This part hangs a toy car's chassis half on the centre shaft, so that the half can swing to a new angle. Origin on the shaft axis, x toward the wheel, z up, y along the shaft.
- Shaft: 3 mm hexagon bar turning in a brass eyelet, barrel 4 mm, 3.5 mm long overall, flange 5.5 x 0.3 mm.
- Chassis: a rectangular post, 6.4 (x) x 5.4 mm, centred at x 6.4, y 0, ending at z 12 and widening upward by 0.5 degree a side. A 3 x 8 tapping screw enters it from below.
- An identical bracket of the other half, turned 180 degrees about z and leaning 30 to 90 degrees away about the shaft, shares the same stretch of shaft, so the eye may use only y 0 to 3.7.
- A gearbox peg, 3 mm in diameter and 3 mm long, enters at x 13.4, z 10.8 and pushes with up to 6 N.
- Load at the shaft: 29 N, mostly along x.
- 400,000 a year, for dry indoor and garden use.

Two brackets must share one place on the shaft, so the eye sits to one side: it fills y 0.1 to 3.3, and its turned twin fills the other side. The part is moulded in ABS and drawn along the eye, with one slide from above for the socket and screw hole.

The 29 N at the eye bends the leg. Where the leg meets the block, 10 mm up, a section of 6.2 x 3.2 mm sees 290 / 20.5 = 14 MPa, a third of ABS's yield. But a sharp inner corner there, at x 3.1 under the block and back along both sides of the leg to x 0, would raise the stress about threefold, to 42 MPa and so to yield. A cove of 0.4 mm radius on all three sides, which still clears the screw's head, keeps the peak down to about 2.2 x 14 = 31 MPa.

A screw alone would let the bracket rock, so a socket 4 mm deep takes the post with 0.04 mm of play a side. It lines up the eyes and carries the moment both ways, and the screw only holds it on. Six crush ribs centre the eyelet in a 4.1 mm seat. An ear with a 3.2 mm hole receives the gearbox peg.

The part in CadQuery (millimetres):

```python
"""Hinge bracket. Its eye lies to one side of the screw, so that a front and a rear bracket pass each other; its socket locates it on the post and takes the moment both ways."""

import cadquery as cq

BORE_DRAFT = 0.5
CRUSH_RIB_D = 0.5
CRUSH_NOSE = 0.6
EYELET_L = 3.5
EYELET_FLANGE = 0.3
EYELET_SEAT, EYELET_GRIP, EYELET_RIB_L = 4.1, 3.93, 2.3
POST_S = 6.4
POST_L, POST_W, POST_BOTTOM, POST_CORNER = 6.4, 5.4, 12, 0.6
SCREW_CLEAR = 3.2
BRACKET_HALF_W, BRACKET_FOOT, EYE_R, BRACKET_PLAY, BRACKET_LEG = 3.3, 2, 3.4, 0.1, 6.2
SOCKET_DEPTH, SOCKET_WALL, SOCKET_PLAY = 4, 1.5, 0.04
# Radius in the corner between the leg and the block's underside
LEG_COVE = 0.4
EAR_S = 13.4
EAR_H = 10.8
EAR_R = 3
PEG_D = 3
PEG_PLAY = 0.2


def rod(d, z0, z1, at=(0, 0)):
    """A round from z0 to z1."""
    return cq.Workplane("XY", origin=(*at, z0)).circle(d / 2).extrude(z1 - z0)


def cross_rod(d, y0, y1, at):
    """A round along Y through the point (x, z)."""
    return cq.Workplane("XZ", origin=(at[0], y1, at[1])).circle(d / 2).extrude(y1 - y0)


def crush_rib(bore, start, end):
    """A rib along Z that stands in to the bore from start to end, where a nose leads in."""
    r = CRUSH_RIB_D / 2
    return (
        cq.Workplane("XZ")
        .polyline([(0, start), (r, start), (r, end), (r / 3, end + CRUSH_NOSE), (0, end + CRUSH_NOSE)])
        .close()
        .revolve(360, (0, 0, 0), (0, 1, 0))
        .translate((bore / 2 + r, 0, 0))
    )


def eyelet_seat(face, end, at):
    """The seat along Y through the point (x, z), from the flange's face in to its end."""
    barrel = face - EYELET_L + EYELET_FLANGE
    seat = rod(EYELET_SEAT, end, face + 1)
    rib = crush_rib(EYELET_GRIP, end, barrel + EYELET_RIB_L)
    for k in range(6):
        seat = seat.cut(rib.rotate((0, 0, 0), (0, 0, 1), 90 + 60 * k))
    return seat.rotate((0, 0, 0), (1, 0, 0), -90).translate((at[0], 0, at[1]))


def post_shape(play, top):
    """The rectangular pilot about Y = 0, drafted upward from its end; with play it is the bracket's socket."""
    outline = cq.Sketch().rect(POST_L + 2 * play, POST_W + 2 * play).vertices().fillet(POST_CORNER)
    return (
        cq.Workplane("XY", origin=(POST_S, 0, POST_BOTTOM))
        .placeSketch(outline)
        .extrude(top - POST_BOTTOM, taper=-BORE_DRAFT)
    )


def leg_cove(root):
    """The cove on three sides of the leg, under the block's face at root. Its ends lean into the leg and the block, whose walls are drafted."""

    def side(half):
        return [(half - 0.05, root - 1), (half, root - 0.05), (half + 0.5, root + 0.05), (half + 0.5, root + 0.2)]

    def in_corner(edge):
        return abs(edge.Center().z - (root - 0.05)) < 0.01

    middle = (BRACKET_HALF_W + BRACKET_PLAY) / 2
    front, flank = side(BRACKET_LEG / 2), side(middle - BRACKET_PLAY)
    along = (
        cq.Workplane("XZ")
        .polyline([(0.1, root - 1), *front, (0.1, root + 0.2)])
        .close()
        .extrude(10, both=True)
        .edges()
        .filter(in_corner)
        .fillet(LEG_COVE)
    )
    across = (
        cq.Workplane("YZ", origin=(0, middle, 0))
        .polyline(flank + [(-y, z) for y, z in flank[::-1]])
        .close()
        .extrude(10)
        .edges()
        .filter(in_corner)
        .fillet(LEG_COVE)
    )
    return along.intersect(across)


foot, top, half_w = POST_BOTTOM - BRACKET_FOOT, POST_BOTTOM + SOCKET_DEPTH, POST_W / 2 + SOCKET_WALL
parting = cq.Workplane("XZ", origin=(0, BRACKET_PLAY, 0))

block_l = POST_S + POST_L / 2 + SOCKET_WALL
block = cq.Sketch().push([(block_l / 2, (foot + top) / 2)]).rect(block_l, top - foot)
ear = cq.Sketch().push([(EAR_S, EAR_H)]).circle(EAR_R)
eye = cq.Sketch().circle(EYE_R)
leg = cq.Sketch().polygon(
    [
        (-BRACKET_LEG / 2, 0),
        (BRACKET_LEG / 2, 0),
        (BRACKET_LEG / 2, top - 0.1),
        (0, top - 0.1),
        (-BRACKET_LEG / 2, foot),
        (-BRACKET_LEG / 2, 0),
    ]
)

bracket = leg_cove(foot)
for section, w in ((block, half_w), (ear, BRACKET_HALF_W)):
    bracket = bracket.union(parting.placeSketch(section).extrude(w + BRACKET_PLAY, taper=BORE_DRAFT))
    bracket = bracket.union(parting.placeSketch(section).extrude(-(w - BRACKET_PLAY), taper=BORE_DRAFT))
for section in (eye, leg):
    bracket = bracket.union(
        parting.placeSketch(section).extrude(-(BRACKET_HALF_W - BRACKET_PLAY), taper=BORE_DRAFT)
    )

result = (
    bracket.cut(eyelet_seat(BRACKET_HALF_W, BRACKET_PLAY, (0, 0)))
    .cut(cross_rod(PEG_D + PEG_PLAY, -half_w, half_w, (EAR_S, EAR_H)))
    .cut(post_shape(SOCKET_PLAY, top + 1))
    .cut(rod(SCREW_CLEAR, foot - 1, POST_BOTTOM + 1, (POST_S, 0)))
)
```
